- During calibration, a 19.8 g ring is lowered round a microbalance's stem. This part takes it and passes its weight to the stem.
- Datum: z = 0 at the clip on which the part stands, on a 4.96 mm stem.
- Ring: bore 10.2 mm, outside 30 mm, underside at z = 10.5 when parked. A knock may have shifted it 1 mm sideways.
- A fork carries the ring in a slot 19 mm wide. Its upper face falls from z = 10.5 to 6.4 at the stem's axis. It hinges 58 mm in front of the stem, so under the ring's front edge it falls only to 7.4.
- Ring and seat must part by at least 1.5 mm when parked, and ring and fork by as much when the ring is weighed.
- Below, a block with a 9 mm bore ends at z = 3. The stem can sink 2 mm towards it.
- The part's own mass is dead load on the balance. A magnet stands 71 mm away.
- 3,000 a year.

Dead load and the magnet both speak for aluminium. In 6061-T6 the seat weighs about 1.4 g; in stainless it would be 4 g.

Its bearing face lies at z = 8.5, which splits the fork's stroke in the brief: 2 mm of air when parked, 2.1 mm under the ring at the stem's axis when weighing. At the ring's front edge the tilted fork leaves only 1.1 mm, 0.4 mm too little. A higher seat alone won't do: from the fallen fork to the parked ring there are 3.1 mm at that edge, and the two gaps need 3 mm, which leaves 0.1 mm for all tolerances. So the designer of the fork's drive is asked for more stroke. The fork rests on a cam 28 mm behind its hinge; a throw of 1.2 mm instead of 1 mm lets it fall 2 × 1.2 × 58 / 28 = 5 mm at the stem's axis, to z = 5.5. That is 6.8 at the front edge and leaves 1.7 mm there. The cam's shaft moves down by 0.2 mm, so that the parked ring stays at z = 10.5. The seat's height counts on this stroke.

A flange of 15 mm carries the ring and passes the fork's slot with 2 mm to spare each side. Above it a 45° cone narrows from 10 to 6 mm and ends level with the parked ring. It catches a ring that is up to 2 mm off and centres it to 0.1 mm.

The hub is 7 mm thick, so it enters the block's bore with 1 mm of room. The flange's underside, at z = 6.5, still clears the block by 1.5 mm when the stem sinks.

Cone, bearing face and reamed 5 mm bore are turned in one chucking, so they run true to each other. The hub follows; it has 1 mm of room.

CAD program (CadQuery, mm):

```python
"""Weight seat."""

import cadquery as cq

STEM_BORE = 5
SEAT_D, SEAT_HUB_D, SEAT_Z0, SEAT_Z, SEAT_T, SEAT_CONE_D, SEAT_CONE_H = 15, 7, 54, 62.5, 2, 10, 2


def turned(points):
    """A half section (r, z) revolved about Z."""
    return cq.Workplane("XZ").polyline(points).close().revolve(360, (0, 0, 0), (0, 1, 0))


r, top = STEM_BORE / 2, SEAT_Z - SEAT_Z0

result = turned([
    (r, 0),
    (SEAT_HUB_D / 2, 0),
    (SEAT_HUB_D / 2, top - SEAT_T),
    (SEAT_D / 2, top - SEAT_T),
    (SEAT_D / 2, top),
    (SEAT_CONE_D / 2, top),
    (SEAT_CONE_D / 2 - SEAT_CONE_H, top + SEAT_CONE_H),
    (r, top + SEAT_CONE_H),
])
```
